Design the lower part of a 630 VA transformer's iron core, which carries 50 Hz flux up through a coil and back down on both sides at 0.99 V per turn. Measured from the coil's axis, the coil former has a bore of 50.3 x 66.9 mm at its narrowest and is 74.5 mm tall with its insulating films, whose outer faces stand 49.7 mm to each side; below is a flat steel deck, 142 x 67 mm, to which the part is welded, and on top lies a closing yoke of the same iron, 150 mm wide, 25 mm high and 66 mm deep, welded on at its two outer ends, where its lower corners are chamfered 0.8 mm. It works in damp cabinet air, and 8,000 are needed a year.

The flux alternates, so solid iron would heat itself; I stack about 130 sheets of 0.5 mm electrical steel, stamped and interlocked in the die. The centre leg, 50 x 66 mm, fills the bore with 0.3 mm to spare across and 0.9 mm in depth. At 97% fill it has 32 cm² of iron, and 0.99 / (4.44 x 50 x 0.0032) gives 1.39 T.

Each outer leg carries half the flux, so it is half as wide, 25 mm, and so is the base. The windows are 25 x 75 mm. That leaves 0.3 mm beside the films and 0.5 mm in height. Two such sheets facing each other free two strips of 25 x 150 mm, just the size of the yoke's sheets.

The outer top corners are chamfered 0.8 mm and form a weld groove with the yoke's. There is also a 7.8 mm hole in each lower corner. Varnish after welding keeps damp out.

The model, in OpenSCAD:

```openscad
// E pack.

$fn = 96;

core_w = 150;
stack = 66;
leg = core_w / 6;
tongue = core_w / 3;
window_h = core_w / 2;
core_hole = 7.8;
hole_x = (core_w - leg) / 2;
weld_groove = 0.8;

eps = 0.01;

module blank() {
    h = leg + window_h;
    polygon([
        [-core_w / 2, 0],
        [core_w / 2, 0],
        [core_w / 2, h - weld_groove],
        [core_w / 2 - weld_groove, h],
        [-core_w / 2 + weld_groove, h],
        [-core_w / 2, h - weld_groove]
    ]);
}

module sheet() {
    difference() {
        blank();
        for (side = [-1, 1]) {
            translate([side * (tongue + leg) / 2 - leg / 2, leg])
                square([leg, window_h + eps]);
            translate([side * hole_x, leg / 2])
                circle(d = core_hole);
        }
    }
}

rotate([90, 0, 0])
    linear_extrude(height = stack, center = true)
        sheet();
```
